We need the driven gear of the forearm's roll axis. It sits on the hollow input of a 51:1 reducer and turns at about 3,000 rpm, with 6 N m at peak.

Zero is the bulkhead behind it. The reducer's input ends in a 54 mm shoulder at 17 mm, with six M3 threads on a 46 mm circle and a 38 mm spigot that stands 5.5 mm toward the bulkhead. The motor's pinion has 27 teeth of module 1.5 and 20°, runs 54 mm off axis, and spans 2 to 18 mm.

A fixed cable tube, 28 mm across, passes through the middle. A 28 × 35 × 4 mm lip seal must ride in the gear and run on that tube, so that grease stays on the gear's side. There is grease in the room. Lost motion at the roll axis should be negligible.

The centre distance settles the teeth: 2 × 54 / 1.5 - 27 = 45, on a 67.5 mm pitch circle. The gear is 14 mm wide and lies wholly within the pinion's width, 3 mm clear of the bulkhead.

Tooth load is small, 6 N m / 33.75 mm = 180 N, but the gear runs fast. So it is 16MnCr5, turned, hobbed and case-hardened against wear. The flanks aren't ground: with each gear's teeth cut 0.06 mm thin, the play is 0.12 mm at the pitch circle, and the reducer divides it by 51.

The bore has three steps. A 38 mm register, 6 mm deep, centres the gear on the spigot. A 32 mm passage clears the tube by 2 mm. On the bulkhead side a 35 mm seat takes the seal. The six M3 heads are sunk 4 mm, so nothing stands out toward the bulkhead.

The part in CadQuery (millimetres):

```python
"""Roll wheel. z runs along the roll axis toward the reducer; the bulkhead's face, zero in the brief, lies at z = 119."""

import math
import cadquery as cq

GEAR_4_MODULE = 1.5
WHEEL_4_TEETH = 45
WHEEL_4_X = 122
WHEEL_4_WIDTH = 14
BACKLASH = 0.06
WAVE_4_WHEEL_PCD = 46
CLEARANCE = {3: 3.4, 4: 4.5, 5: 5.5, 6: 6.6, 8: 9, 10: 11, 12: 13.5}
EDGE = 0.5


def polar(r, angle):
    return r * math.cos(math.radians(angle)), r * math.sin(math.radians(angle))


TUBE_4_D = 28


def flank(module, teeth, backlash):
    """Radius and half the tooth's angle along a 20 degree involute, from root to tip."""
    pitch, pressure = module * teeth / 2, math.radians(20)
    base, root, tip = pitch * math.cos(pressure), pitch - 1.25 * module, pitch + module
    involute = lambda angle: math.tan(angle) - angle
    half = lambda r: math.degrees((math.pi * module / 2 - backlash) / (2 * pitch) + involute(pressure) - involute(math.acos(min(base / r, 1))))
    first = max(base, root + 0.3 * module)
    return [(root, half(first) + math.degrees(0.15 * module / root)), *[(r, half(r)) for r in (first + (tip - first) * (k / 4) ** 1.4 for k in range(5))]]


def spur_outline(module, teeth, z):
    points = flank(module, teeth, BACKLASH)
    (root, root_half), (tip, _) = points[0], points[-1]
    step = 360 / teeth
    outline = cq.Workplane("XY", origin=(0, 0, z)).moveTo(*polar(root, -root_half))
    for k in range(teeth):
        middle = k * step
        rising, falling = ([polar(r, middle + side * half) for r, half in points] for side in (-1, 1))
        outline = (
            outline.lineTo(*rising[1])
            .spline(rising[2:], includeCurrent=True)
            .threePointArc(polar(tip, middle), falling[-1])
            .spline(falling[-2:0:-1], includeCurrent=True)
            .lineTo(*falling[0])
            .threePointArc(polar(root, middle + step / 2), polar(root, middle + step - root_half))
        )
    return outline.close()


def tip_d(module, teeth):
    return module * (teeth + 2)


WHEEL_4_END = WHEEL_4_X + WHEEL_4_WIDTH
SEAL_4 = (TUBE_4_D, 35, 4)

tip_r = tip_d(GEAR_4_MODULE, WHEEL_4_TEETH) / 2
seal_r, seal_end = SEAL_4[1] / 2, WHEEL_4_X + SEAL_4[2]
bore_r, recess_r, recess_z = 32 / 2, 38 / 2, WHEEL_4_END - 6

# The turned blank, its outer corners chamfered
blank = (
    cq.Workplane("XZ")
    .polyline([
        (tip_r - EDGE, WHEEL_4_X),
        (tip_r, WHEEL_4_X + EDGE),
        (tip_r, WHEEL_4_END - EDGE),
        (tip_r - EDGE, WHEEL_4_END),
        (recess_r + EDGE, WHEEL_4_END),
        (recess_r, WHEEL_4_END - EDGE),
        (recess_r, recess_z),
        (bore_r + EDGE, recess_z),
        (bore_r, recess_z - EDGE),
        (bore_r, seal_end + EDGE),
        (bore_r + EDGE, seal_end),
        (seal_r, seal_end),
        (seal_r, WHEEL_4_X + EDGE),
        (seal_r + EDGE, WHEEL_4_X),
    ])
    .close()
    .revolve(360, (0, 0, 0), (0, 1, 0))
)

teeth = spur_outline(GEAR_4_MODULE, WHEEL_4_TEETH, WHEEL_4_X).extrude(WHEEL_4_WIDTH)

# Hub screws, their heads sunk in the face toward the bulkhead
result = (
    blank.intersect(teeth)
    .faces("<Z")
    .workplane(origin=(0, 0, WHEEL_4_X))
    .polarArray(WAVE_4_WHEEL_PCD / 2, 0, 360, 6)
    .cboreHole(CLEARANCE[3], 6, 4)
)
```
